Two pump rotors must turn at equal speed in opposite directions and never touch. This gear, on the motor's shaft, drives its mate on a parallel shaft 64 mm away. The mate will copy your teeth.

Measure from the shaft's shoulder, 28 mm across. Behind it the shaft is 24.98 mm, with an 8 mm wide key standing 3 mm proud from 1.5 to 21.5 mm. An M25 × 1.5 thread starts at 25 mm, for a lock nut that clamps the gear. The mate's teeth lie 6 to 26 mm back. The housing is 73 mm across inside.

The rotors clear each other by 0.2 mm at 32 mm radius. Play in their splines can use 0.12 mm of that, and the teeth must still meet before the rotors do.

Size it for 40 N m at 1,000 rpm, either way, for 6,000 hours in oil. We build 300 pumps a year, one gear in each.

Equal speeds on 64 mm centres ask for a 64 mm pitch circle: module 2 with 32 teeth. The tips measure 68 mm, 2.5 mm clear of the housing. At 40 N m the teeth carry 40 / 0.032 = 1,250 N. Over 20 mm of width that bends them at 1,250 / (20 × 2 × 0.36) = 87 MPa. Straight teeth add no end thrust in either direction.

Each tooth is 0.04 mm thin, so the pair has 0.08 mm of backlash, or 0.04 mm either way from the middle. With the splines' 0.12 mm that makes 0.16 mm, inside the 0.2 mm gap.

A 40 mm hub, 6 mm long, brings the teeth in line with the mate. The whole gear is 26 mm long and covers the first 1 mm of thread, so the nut always pulls it tight. The keyway leaves 4.2 mm of hub above it.

The flanks meet 6,000 × 60 × 1,000 = 360 million times, so the gear is 42CrMo4, hobbed and then hardened.

CAD program (build123d, mm):

```python
"""Drive gear."""

import math
from build123d import *

GEAR = dict(module=2, teeth=32, pressure_angle=20)
BACKLASH = 0.04
HUB_L = 26
HUB_D = 40
GEAR_W = 20
GEAR_BORE = 25
GEAR_KEY = (8, 7, 20, 4)
HUB_KEYWAY = GEAR_BORE / 2 + 3.3
UP = (Align.CENTER, Align.CENTER, Align.MIN)


def polar(r, degrees):
    return Vector(r, 0).rotate(Axis.Z, degrees)


def flank(module, teeth, pressure_angle, thinner, tip=0, steps=6):
    """(radius, degrees from the tooth's middle) up an involute flank, from root to tip."""
    pitch, alpha = module * teeth / 2, math.radians(pressure_angle)
    base, root = pitch * math.cos(alpha), pitch - 1.25 * module
    radii = [root + (2.25 * module + tip) * k / steps for k in range(steps + 1)]
    half = (math.pi * module / 2 - thinner) / 2 / pitch + math.tan(alpha) - alpha
    return [(r, math.degrees(half - math.tan(a := math.acos(min(base / r, 1))) + a)) for r in radii]


def toothed(form, thinner, tip=0):
    """The outline of a gear or spline, with a tooth on +x."""
    side, step = flank(**form, thinner=thinner, tip=tip), 360 / form["teeth"]
    with BuildSketch() as sketch:
        with BuildLine():
            for k in range(form["teeth"]):
                rise = Spline([polar(r, k * step - a) for r, a in side])
                fall = Spline([polar(r, k * step + a) for r, a in side[::-1]])
                RadiusArc(rise @ 1, fall @ 0, -side[-1][0])
                RadiusArc(fall @ 1, (rise @ 0).rotate(Axis.Z, step), -side[0][0])
        make_face()
    return sketch.sketch


def keyed_bore(d, key, reach):
    with BuildSketch() as sketch:
        Circle(d / 2)
        Rectangle(reach, key[0], align=(Align.MIN, Align.CENTER))
    return sketch.sketch


with BuildPart() as gear:
    Cylinder(HUB_D / 2, HUB_L, align=UP)
    extrude(Pos(0, 0, HUB_L - GEAR_W) * toothed(GEAR, BACKLASH), GEAR_W)
    extrude(keyed_bore(GEAR_BORE, GEAR_KEY, HUB_KEYWAY), HUB_L, mode=Mode.SUBTRACT)

result = gear.part
```
